This is the right half of a vehicle's floating tail bumper, right as seen from in front of the vehicle; the left half meets it at the mid-plane. Sizes in mm: x from the mid-plane, y forwards from the rear face of the plate that joins the halves, z from the floor.

- Joining plate: M6 screws at x = 70, z = 88, 185 and 277.
- Side spring's face at x = 484.1: M6 at y = 83.1, z = 185 and 277.
- Switch cam on the same plane: M6 at y = 193.1 and 243.1, z = 63.8.
- Body behind: side at x = 441, tail at y = 43.1, corner cut at 45° between (441, 76.7) and (407.4, 43.1). Its underside is at z = 354, but forwards of y = 273.1 its side reaches down to z = 95, and forwards of y = 308.1 to z = 50.
- The bumper moves 40 any level way without touching the body.
- Cover: z = 60 to 300, and at least 250 forwards along the side.
- No sharp edges for shins or hands.
- 20 a year.

At 20 a year this is folded sheet: 1.9 mm DC01, laser-cut, stiff enough with its top edge turned in.

The wall follows the body's plan, with two 45° bends at the corner, so the gap is about 43 mm everywhere and the 40 mm stroke fits. It stands from z = 50 and runs 268 mm forwards along the side.

Above, a flange leans in at 45°. It stiffens the wall and turns its top edge away from shins and hands. It ends at about z = 349, so it passes under the body at 354 when the bumper moves in. The flange is in three lengths, mitred at the corners. At the front end it tapers off over 110 mm, which clears the body's deep side by about 2 mm in a slanting push. A taper of 70 mm would have no room to spare: pushed in and about 28° forwards, it would touch that side's rear edge just at the full 40 mm.

The wall stops 3 mm short of the mid-plane, so the halves never rub. The holes are 6.6 mm for M6. Edges are broken by 0.3 mm on the flat blank, before folding.

CAD program (CadQuery, mm):

```python
"""Right tail bumper. Here y runs aft from the vehicle's nose; the joining plate's rear face, the brief's y = 0, is at y = 1998.1."""

import math
import cadquery as cq

UP = cq.Vector(0, 0, 1)
BOTH = (-1, 1)
CLEAR = {6: 6.6}  # clearance holes for metric screws
SKIN = 1.9
BEND = {SKIN: 2}  # inside radius of a bend, by thickness
RELIEF = 3  # notch between a flange and the next bend
EDGE_BREAK = 0.3  # on cut edges that a hand meets
LENGTH, WIDTH = 2000, 972
BUMPER_LOW = 50
BUMPER_TOP = 310
TAIL_CORNER, TAIL_BUMPER_START = 60, 1730  # the tail's corners
BUMPER_SEAM = 3
BUMPER_LIP = 39  # the chamfer ends so far in, and passes under the shell
WING_TAPER = 110  # it runs out at a wing's end, to clear the side panel in a slanting push
SPLICE_X, BUMPER_SCREW_Z = 70, (88, 185, 277)
LEAF_REACH = 135
CAM_GAP = 17
CAM_SCREW = (25, 20)
TUBE = 38.1
SPAR = 50.8
STATIONS = (225, 620, 1300, 1780)  # y of the cross tubes and posts
FLOOR_Z = BUMPER_LOW + SPAR + TUBE  # top of the floor tubes

CAM_Z = FLOOR_Z - TUBE - CAM_GAP
WING_SCREWS = [(STATIONS[-1] + LEAF_REACH, z) for z in BUMPER_SCREW_Z[1:]] + [
    (STATIONS[-1] + s * CAM_SCREW[0], CAM_Z - CAM_SCREW[1]) for s in BOTH
]

HALF = math.tan(math.radians(22.5))  # every bend turns by 45 degrees
outer = BEND[SKIN] + SKIN
setback = outer * HALF
top, leg = BUMPER_TOP - setback - RELIEF, BUMPER_LIP * math.sqrt(2) - setback


def inset(by):
    """The bumper's line, so far inside its outer face."""
    return [
        (WIDTH / 2 - by, TAIL_BUMPER_START),
        (WIDTH / 2 - by, LENGTH - TAIL_CORNER - by * HALF),
        (WIDTH / 2 - TAIL_CORNER - by * HALF, LENGTH - by),
        (BUMPER_SEAM, LENGTH - by),
    ]


def flange(a, b, gaps, trims):
    """A flange on the edge a to b of the wall's outer face: it goes on up past the relief, then turns inward."""
    a, b = cq.Vector(*a, top), cq.Vector(*b, top)
    along = (b - a).normalized()
    inward = cq.Vector(-along.y, along.x, 0)
    start = a + along * gaps[0]
    length = (b - a).Length - sum(gaps)

    def on_bend(r, angle):
        angle = math.radians(angle)
        return (outer - r * math.cos(angle), RELIEF + r * math.sin(angle))

    bend = (
        cq.Workplane(cq.Plane(origin=start, xDir=inward, normal=along))
        .moveTo(0, 0)
        .lineTo(0, RELIEF)
        .threePointArc(on_bend(outer, 22.5), on_bend(outer, 45))
        .lineTo(*on_bend(BEND[SKIN], 45))
        .threePointArc(on_bend(BEND[SKIN], 22.5), (SKIN, RELIEF))
        .lineTo(SKIN, 0)
        .close()
        .extrude(length)
    )
    x, z = on_bend(outer, 45)
    lip = (
        cq.Workplane(cq.Plane(origin=start + inward * x + UP * z, xDir=along, normal=UP - inward))
        .polyline([(0, 0), (length, 0), (length - trims[1], leg), (trims[0], leg)])
        .close()
        .extrude(-SKIN)
    )
    return bend.union(lip)


# An upright wall along the line, with a chamfer folded in on top
TAIL_BUMPER_LINE = inset(0)
wall = (
    cq.Workplane("XY", origin=(0, 0, BUMPER_LOW))
    .polyline(TAIL_BUMPER_LINE + inset(SKIN)[::-1])
    .close()
    .extrude(top - BUMPER_LOW)
)
for line, radius in ((TAIL_BUMPER_LINE, outer), (inset(SKIN), BEND[SKIN])):
    for x, y in line[1:-1]:
        corner = cq.selectors.NearestToPointSelector((x, y, (BUMPER_LOW + top) / 2))
        wall = wall.edges("|Z").edges(corner).fillet(radius)

gap = setback + 0.5
mitre = (BUMPER_LIP - 2) * HALF  # mitred at the corners
p0, p1, p2, p3 = TAIL_BUMPER_LINE
wall = (
    wall.union(flange(p0, p1, (0, gap), (WING_TAPER, mitre)))
    .union(flange(p1, p2, (gap, gap), (mitre, mitre)))
    .union(flange(p2, p3, (gap, 0), (mitre, 0)))
)

splice_holes = (
    cq.Workplane("XZ", origin=(0, LENGTH, 0))
    .pushPoints([(SPLICE_X, z) for z in BUMPER_SCREW_Z])
    .circle(CLEAR[6] / 2)
    .extrude(SKIN)
)
wing_holes = (
    cq.Workplane("YZ", origin=(WIDTH / 2, 0, 0))
    .pushPoints(WING_SCREWS)
    .circle(CLEAR[6] / 2)
    .extrude(-SKIN)
)
wall = wall.cut(splice_holes).cut(wing_holes)

# Break the sheet's outline on both faces, but not where two flanges meet
mitres = [
    cq.Edge.makeLine(cq.Vector(*a, top), cq.Vector(*b, BUMPER_TOP + BUMPER_LIP))
    for a, b in zip(TAIL_BUMPER_LINE[1:-1], inset(BUMPER_LIP)[1:-1])
]


def across(edge):
    """Whether an edge runs through the sheet's thickness."""
    return abs(edge.Length() - SKIN) < 0.001


def clear_of_mitres(edge):
    centre = cq.Vertex.makeVertex(*edge.Center().toTuple())
    return all(m.distance(centre) > 5 * SKIN for m in mitres)


result = (
    wall.faces("%PLANE")
    .filter(lambda f: any(across(e) for e in f.Edges()))
    .edges()
    .filter(lambda e: not across(e) and clear_of_mitres(e))
    .chamfer(EDGE_BREAK)
)
```
